A flat reducer turns each roll axis of a robot arm. Design the lid that holds its output bearing down.

Requirements, with heights from the ring that the lid lies on:
- The bearing's outer ring, 47.6 mm in diameter, stands 1.78 mm proud of that ring. The lid must press it down with a spring of 0.03 mm.
- The bearing is sold up to 0.127 mm under its width. Its outer ring therefore lies on a shim, picked from a set of 0.01 to 0.25 mm to bring it to that height.
- An output cap of 43 mm turns through the middle.
- Four M3 bolts on a 62 mm circle enter from above.
- The next part of the arm turns with the output and sweeps over the bolts. Its underside is 3 mm above the lid.
- The bearing alone carries the arm beyond it, with a tilting moment of about 3.5 N m.
- The reducer is 70 mm across.
- Six a year, from a shop with laser and mill.

I start from the bearing's 1.78 mm. A recess of 1.75 mm leaves it 0.03 mm proud, so the bolts spring the lid onto it. This depends on the shim: on one meant for a bearing of full width, a bearing 0.127 mm narrower would lie 0.1 mm short of the lid and be loose. Bearing, seat and recess are therefore measured first, and the shim is picked so that the ring stands proud by the recess's measured depth plus 0.03 mm. In 2.28 mm plate that leaves a lip 0.53 mm thick over the bearing. The lip is kept short, 1.5 mm, by a 44.6 mm opening, which still clears the turning cap by 0.8 mm all round.

The recess is 47.7 mm wide, slightly larger than the bearing, so that the ring below centres the bearing and the lid only presses.

An M3 socket head is 3 mm high and would touch the part that sweeps over it. The bolts are therefore countersunk flush; the sinks take 1.7 mm of the plate and stay 0.6 mm inside the rim. The blank is a laser-cut 70 mm disc of 6061 aluminium, and recess and countersinks are milled.

The model, in CadQuery:

```python
"""Roll cover."""

import cadquery as cq

THIN = 2.28
PLATE = 6.35
M3_CLEAR = 3.4
COUNTERSINK = {2.5: 5.6, 3: 6.72, 4: 7.5}
STACK_D, RIM_R = 70, 31
OUTPUT_BEARING = (38.1, 47.625, 4.762)  # four-point thin section, 1.5 inch bore
OUTPUT_Z = 5.65
OUTPUT_TOP = OUTPUT_Z + OUTPUT_BEARING[2]
RING_NIP = 0.03
CLAMP_Z = OUTPUT_TOP - RING_NIP
COVER_SEAT_D, COVER_SEAT_DEPTH, COVER_HOLE_D = 47.7, CLAMP_Z - THIN - PLATE, 44.6

plate = (
    cq.Workplane("XY")
    .circle(STACK_D / 2)
    .circle(COVER_HOLE_D / 2)
    .extrude(THIN)
    .cut(cq.Workplane("XY").circle(COVER_SEAT_D / 2).extrude(COVER_SEAT_DEPTH))
    .faces(">Z")
    .workplane(origin=(0, 0, THIN))
    .polarArray(RIM_R, 0, 360, 4)
    .cskHole(M3_CLEAR, COUNTERSINK[3], 90)
)

result = plate
```
